Round the camera in a cleaning robot's top there must be a neat dark rim, which also keeps a small lens surround from falling out. Datum: the panel's outer surface, on the camera's axis.

- The panel's hole is 16.6 mm across.
- In it stands a plastic turret, 16.2 mm across at its top, whose flat top lies 0.5 mm below the datum.
- The surround is 10 mm square with corners of 1 mm radius. It lies in a pocket, flush with the turret's top.
- A round collar on the surround, 9.2 mm across, stands 0.4 mm above the turret's top and must stay free.
- Nothing may rise above the panel or shade the wide-angle lens.
- The rim sees fingers, dust and damp cloths, but no working load.
- Quantity: 500,000 a year.

The space calls for a flat washer 0.5 mm thick, which is a stock sheet gauge. I stamp it from stainless steel 304: hole and outline fall in one stroke, so they stay concentric. A chemical blackening meant for stainless steel then darkens the face and the cut edges; its film is only about a micron thick, so it takes nothing from the gaps. Blackened DC01 would be cheaper, but it does not withstand damp cloths and fingers: the rim would rust. A plastic ring this thin would be harder to fill and to keep flat.

The outside is 16.4 mm, leaving 0.1 mm all round in the panel's hole and just covering the turret's edge.

The hole is 11.4 mm. It clears the surround's collar by 1.1 mm a side, yet still traps the surround. The rounded corners of the 10 mm square reach a radius of 6.66 mm, and the ring begins at 5.7 mm, so it laps each corner by almost 1 mm.

The ring ends flush with the panel, so a cloth has no edge to catch and the lens keeps its view. It is bonded to the turret.

The part in CadQuery (millimetres):

```python
"""Camera ring, stamped from stainless steel 304 and then blackened. z = 0 is its underside, on the turret's top, 0.5 mm below the datum; +z points out of the panel."""

import cadquery as cq

CAMERA_D = 16.4

ring = cq.Workplane("XY").circle(CAMERA_D / 2).circle(11.4 / 2).extrude(0.5)

result = ring
```
